Posts join the lower and upper plates at the front corners of a driverless carrier's welded steel frame. Datum: vehicle centreline x = 0, front face y = 0, floor z = 0, in mm.

- Lower plate: top face at z 38. Upper plate: underside at z 273. Both are 8 thick.
- Post axis: x ±183.5, y 42.5.
- A side rail, 25 square, meets the rear face at y 55, centred on z 140.
- The outer cover's inner face is at x ±198.5 and must not be touched.
- Bumping an obstacle pushes the lower plate rearward with up to 460 N a post. The cover's weight adds up to 200 N, pulling down.
- Frame is powder coated after joining.
- Needed: 240 a year.

A square tube gives flat faces for the plates and the rail, and needs only a saw cut at each end. The post is 25 x 25 x 3 in S235, 235 long, and is welded at both ends. Its outer face stays 2.5 mm inside the cover.

The bump is the load that matters. The rail props the post, so the lever runs from the lower plate's middle to the rail's lower edge, 93.5 mm. That gives 460 N x 93.5 mm = 43 N m. With its rounded corners the tube's section modulus is about 1,650 mm³, so the stress is 26 N/mm².

Welding shuts both ends, so a 4 mm hole at mid-length in the rear wall lets hot air out. It lies only 1 mm above the rail's end, and the weld along the rail's top edge must be kept off it.

CAD program (CadQuery, mm):

```python
"""Front post. The origin is on the post's axis at its lower end, 38 above the floor; y runs to the rear and z up."""

import cadquery as cq

PLATE_T, BASE_Z = 8, 30  # plates of the weldment and the underside of the lowest
TUBE, TUBE_WALL, TUBE_R = 25, 3, 3  # square tube
CASE_TOP = 240
SLEW_H = 22
TURNTABLE_SEAT = 16
SLEW_SPACER = 3
SLEW_Z = CASE_TOP + TURNTABLE_SEAT
BRIDGE_TOP = SLEW_Z + SLEW_H + SLEW_SPACER

length = BRIDGE_TOP - BASE_Z - 2 * PLATE_T
hole = 4

tube = (
    cq.Workplane("XY")
    .rect(TUBE, TUBE)
    .extrude(length)
    .edges("|Z")
    .fillet(TUBE_R)
    .faces(">Z")
    .workplane()
    .rect(TUBE - 2 * TUBE_WALL, TUBE - 2 * TUBE_WALL)
    .cutThruAll()
)
rear_hole = cq.Workplane("XZ", origin=(0, TUBE / 2, length / 2)).circle(hole / 2).extrude(TUBE_WALL)

result = tube.cut(rear_hole)
```
